This is the steel backbone of a dinosaur's upper snout, buried in foam. It starts at the front face of the skull's 20 mm wide upright post, which is the datum, and runs level. An upright 14 mm bar for the nose horn stands on it at 426 mm. A 5 mm motor plate lies flat against one side from 10 to 90 mm, another stands across its top at 70 to 75 mm, and a brace meets its underside at 290 to 310 mm. A visitor may tug with 100 N in any direction at the foam beak, which ends at 537 mm. Thirty a year.

A sideways tug is the worst case, because the brace helps only up and down. At the post it gives 100 N × 537 mm = 53.7 N m. In 20 × 20 × 2 mm square tube, with a section modulus of 725 mm³ allowing for its rounded corners, that is 74 MPa, under a third of S235's yield.

Square tube also gives the two motor plates, the brace and the horn's bar flat faces to be welded to, and it matches the width of the post behind it.

The length is 438 mm. That carries the tube 12 mm past the bar's centre, so 5 mm of flat remains in front of the bar for its weld. Both ends are sawn square. No holes are needed, since everything is welded on, and primer follows once the skull is complete.

The model, in FreeCAD:

```python
"""Snout tube, drawn upright along z from its front end; the post's face is at z = 438."""

import FreeCAD as App
import Part
from FreeCAD import Vector

SKULL_TUBE = 20
WALL = 2
SKULL_Y = -850
SNOUT_FRONT = -1298
size = SKULL_TUBE
wall = WALL
length = SKULL_Y - SKULL_TUBE / 2 - SNOUT_FRONT


def rounded_bar(width, radius):
    """A square bar along z with rounded long edges."""
    bar = Part.makeBox(width, width, length, Vector(-width / 2, -width / 2, 0))
    return bar.makeFillet(radius, [e for e in bar.Edges if e.BoundBox.ZLength > length / 2])


piece = rounded_bar(size, 1.5 * wall).cut(rounded_bar(size - 2 * wall, 0.5 * wall))

result = piece
Part.show(result)
```
